- Takes the drive from a toy motor's main wheel to its second shaft, and clamps two thin wheels there.
- Datum: a shoulder on the shaft, facing the pinion.
- Shaft: knurled seat of 2.1 mm, running from the shoulder to 9.8 mm. The pinion is pressed on and must not slip.
- Two wheels, each 0.46 mm thick, lie against the shoulder and must be held there.
- Main wheel: 40 teeth, module 0.6, shift −0.3, 14.4 mm away. It is 1.21 mm thick and starts 7.6 mm from the shoulder.
- An upright mast ends above the shaft, 3.4 mm from its axis. Its foot is centred 4.4 mm from the shoulder and is 4.4 mm across.
- Step-up 5. Worst torque 0.068 N m, or 28 N at the teeth, when the motor is held and overwound.
- 35 turns a minute; 100,000 a year.

Two jobs lie at opposite ends of the seat: teeth at the main wheel, and a clamp at the shoulder. One piece with a long sleeve does both and saves a spacer.

- **Making:** C360 brass, turned from bar and hobbed. It cuts freely and runs well on a steel wheel.
- **Teeth:** 8 at module 0.6, shifted by +0.3 to thicken their weak roots. They are 2.7 mm long, which overlaps the wheel on both sides. Spread over that length, 28 N gives about 110 MPa at the root.
- **Sleeve:** 3.4 mm across, and the whole piece is 8.84 mm long, so it ends on the two wheels. It passes well below the mast's foot. It is also thinner than the 3.66 mm tooth root, so the hob runs out without touching it.
- **Bore:** 2.0 mm on the 2.1 mm knurl, with a small lead at the sleeve's end, which goes on first.

CAD program (build123d, mm):

```python
"""Second pinion."""

from functools import cache
from math import acos, cos, degrees, pi, radians, sin, tan
from build123d import *

MAIN_MODULE = 0.6
SHIFT = 0.3
PINION_TEETH = 8
BORE_D = 2
CROWN_T = 0.46
CROWN_Y = -3.9
PINION_Y = 2.7
PINION_END = 5.4
SLEEVE_D = 3.4
BORE_LEAD = 0.15
SLEEVE_L = PINION_END - CROWN_Y - CROWN_T


def polar(radius, angle):
    return radius * cos(radians(angle)), radius * sin(radians(angle))


def outline(points):
    """A closed outline through (x, y) or (x, y, corner radius)."""
    with BuildSketch() as sketch:
        Polygon(*[p[:2] for p in points], align=None)
        for x, y, radius in (p for p in points if len(p) == 3):
            fillet(sketch.vertices().sort_by_distance((x, y, 0))[0], radius)
    return sketch.sketch


def box(x0, x1, y0, y1, radius=None):
    return [(x, y, radius) if radius else (x, y) for x, y in ((x0, y0), (x1, y0), (x1, y1), (x0, y1))]


def gear(module, teeth, shift, backlash=0, round_root=False):
    """The outline of a 20 degree involute gear, with a tooth on +x."""
    pitch, pressure = module * teeth / 2, radians(20)
    base, tip, root = pitch * cos(pressure), pitch + module * (1 + shift), pitch - module * (1.25 - shift)
    start = max(base, root)

    def half(radius):
        roll = acos(min(base / radius, 1))
        thick = module * (pi / 2 + 2 * shift * tan(pressure)) - backlash
        return degrees(thick / 2 / pitch + tan(pressure) - pressure - tan(roll) + roll)

    with BuildSketch() as sketch:
        with BuildLine():
            for middle in (360 * k / teeth for k in range(teeth)):
                for side in (-1, 1):
                    ThreePointArc(*[polar(r, middle + side * half(r)) for r in (start, (start + tip) / 2, tip)])
                Line(polar(tip, middle - half(tip)), polar(tip, middle + half(tip)))
                near, far = middle + half(start), middle + 360 / teeth - half(start)
                if round_root:
                    ThreePointArc(polar(start, near), polar(root, (near + far) / 2), polar(start, far))
                else:
                    Polyline(polar(start, near), polar(root, near), polar(root, far), polar(start, far))
        make_face()
    return sketch.sketch


def turned(points, mode=Mode.ADD):
    """A body of revolution about z through (radius, z)."""
    revolve(Plane.XZ * outline(points), Axis.Z, mode=mode)


def pinion_bore(length):
    turned([(0, 0), (BORE_D / 2, 0), (BORE_D / 2, length - BORE_LEAD), (BORE_D / 2 + BORE_LEAD, length), (0, length)], Mode.SUBTRACT)


@cache
def make_second_pinion():
    """Its sleeve holds crown wheel and second wheel against the spindle's shoulder.
    z = 0 is the toothed end, 9.76 mm from that shoulder; z runs towards the shoulder."""
    with BuildPart() as pinion:
        extrude(gear(MAIN_MODULE, PINION_TEETH, SHIFT), PINION_END - PINION_Y)
        turned(box(0, SLEEVE_D / 2, 0, SLEEVE_L))
        pinion_bore(SLEEVE_L)
    return pinion.part


result = make_second_pinion()
```
